- Links a work table to its guides and belt, passing under a fixed drip cover. 800 a year.
- Datum: middle of the slide; x along travel, y across, z from the floor of the belt channel.
- Four guide blocks, tops at z 19, centred at (±24, ±36), each with M3 threads 15 x 20 apart.
- Belt clamp: top at z 24, M4 threads at (−17, 3.5) and (5, 3.5). It lies in a channel 38 wide.
- Bed walls: 118 across, top at z 18.
- Cover: 120 wide, from z 29 to 33.
- Table: underside at z 36, M4 screws at (±36, ±66), 4 mm pins at (−12, −66) and (12, 66). It is 200 wide and carries 100 N anywhere.
- End buffers, 10 across, at y ±25, z 23. Their faces stand at x ±46 when the slide is at its end of travel, and take up to 750 N.
- Glue may drip down both sides.

The table sits above the cover and the guides below it, so the saddle has to wrap round. It is a plate with a wall on each side, milled from 6061: first the top with its holes, then the four block seats from below.

Between the blocks at 19 and the cover at 29 I use 9 mm of plate, with 1 mm of air under the cover. Over the belt clamp it thins to 4, enough for countersunk M4 heads. The M3 heads sink 4 and keep 5 under them.

The side walls are 10 wide and clear the cover by 1 mm. They also reach down to z 10, 8 past the top of the bed walls, so drips run off outside. With 100 N at the table's edge, the near wall carries 126 N, 16.5 mm outside the blocks: under 2 N/mm². The length of 90 leaves 1 mm to the buffers.

The part in FreeCAD (millimetres):

```python
"""Saddle."""

import FreeCAD as App
import Part
from FreeCAD import Vector

# miniature 12 rail
RAIL_TOP = 13
RAIL_HOLES = (15, 20)
RAIL_SEAT = 6
RAIL_SPREAD = 36
RAIL_BLOCKS = 24
SLIDE_L = 90
CHANNEL_W = 38
CLAMP_TOP = 24
CLAMP_SCREWS = [(-11, 3.5), (11, 3.5)]
CLAMP_X = -6  # on the slide, so that the clamp stays 8 from both idler and sensor at the ends of the travel
SLIDE_UNDER, SLIDE_TOP = RAIL_SEAT + RAIL_TOP, 28
SADDLE_W = 142
SADDLE_GAP = 122
SADDLE_LOW = 10
SADDLE_TOP = 36
TABLE_SCREWS = (72, 132)
TABLE_DOWELS = [(-12, -66), (12, 66)]
BOTH = (-1, 1)
PITCH = {3: 0.5, 4: 0.7, 5: 0.8, 6: 1, 8: 1.25}
CORE = {3: 2.5, 4: 3.3, 5: 4.2, 6: 5, 8: 6.8}
CLEAR = {3: 3.4, 4: 4.5, 5: 5.5, 6: 6.6, 8: 9}
SEAT = {3: 6.5, 4: 7.5, 5: 9.5, 6: 11, 8: 14}
TIGHT = -0.02


def four(sides, z=0, centre=(0, 0)):
    """The corners of a rectangle at height z."""
    return [(centre[0] + i * sides[0] / 2, centre[1] + j * sides[1] / 2, z) for i in BOTH for j in BOTH]


def slab(width, low, top):
    """A box as long as the slide, centred in x and y, between two heights."""
    return Part.makeBox(SLIDE_L, width, top - low, Vector(-SLIDE_L / 2, -width / 2, low))


def drill(points, d, depth):
    """Holes down from a face that looks up."""
    return [Part.makeCylinder(d / 2, depth, Vector(*p), Vector(0, 0, -1)) for p in points]


def tap(points, m, depth):
    return drill(points, m, depth) + drill(points, CORE[m], depth + 3 * PITCH[m])


def counterbore(points, m, depth, sink):
    return drill(points, CLEAR[m], depth) + drill(points, SEAT[m], sink)


def countersink(points, m, depth):
    """For ISO 10642 heads."""
    r, head = CLEAR[m] / 2, 1.12 * m
    cones = [Part.makeCone(head, r, head - r, Vector(*p), Vector(0, 0, -1)) for p in points]
    return drill(points, CLEAR[m], depth) + cones


SLIDE_CLAMP_SCREWS = [(CLAMP_X + x, y) for x, y in CLAMP_SCREWS]


def at_z(points, z):
    return [(p[0], p[1], z) for p in points]


def block_screws(z):
    return [p for c in four((2 * RAIL_BLOCKS, 2 * RAIL_SPREAD)) for p in four(RAIL_HOLES, z, c)]


def slide_holes():
    """For four 12 blocks and the belt clamp."""
    return (counterbore(block_screws(SLIDE_TOP), 3, SLIDE_TOP - SLIDE_UNDER, 4)
            + countersink(at_z(SLIDE_CLAMP_SCREWS, SLIDE_TOP), 4, SLIDE_TOP - CLAMP_TOP))


saddle = slab(SADDLE_W, SADDLE_LOW, SADDLE_TOP)
saddle = saddle.cut(slab(SADDLE_GAP, SLIDE_TOP, SADDLE_TOP))  # the cover passes here
saddle = saddle.cut(slab(SADDLE_GAP, SADDLE_LOW, SLIDE_UNDER))
saddle = saddle.cut(slab(CHANNEL_W, SADDLE_LOW, CLAMP_TOP))

holes = slide_holes()
holes += tap(four(TABLE_SCREWS, SADDLE_TOP), 4, 10)
holes += drill(at_z(TABLE_DOWELS, SADDLE_TOP), 4 + TIGHT, 8)
for hole in holes:
    saddle = saddle.cut(hole)

result = saddle.removeSplitter()
Part.show(result)
```
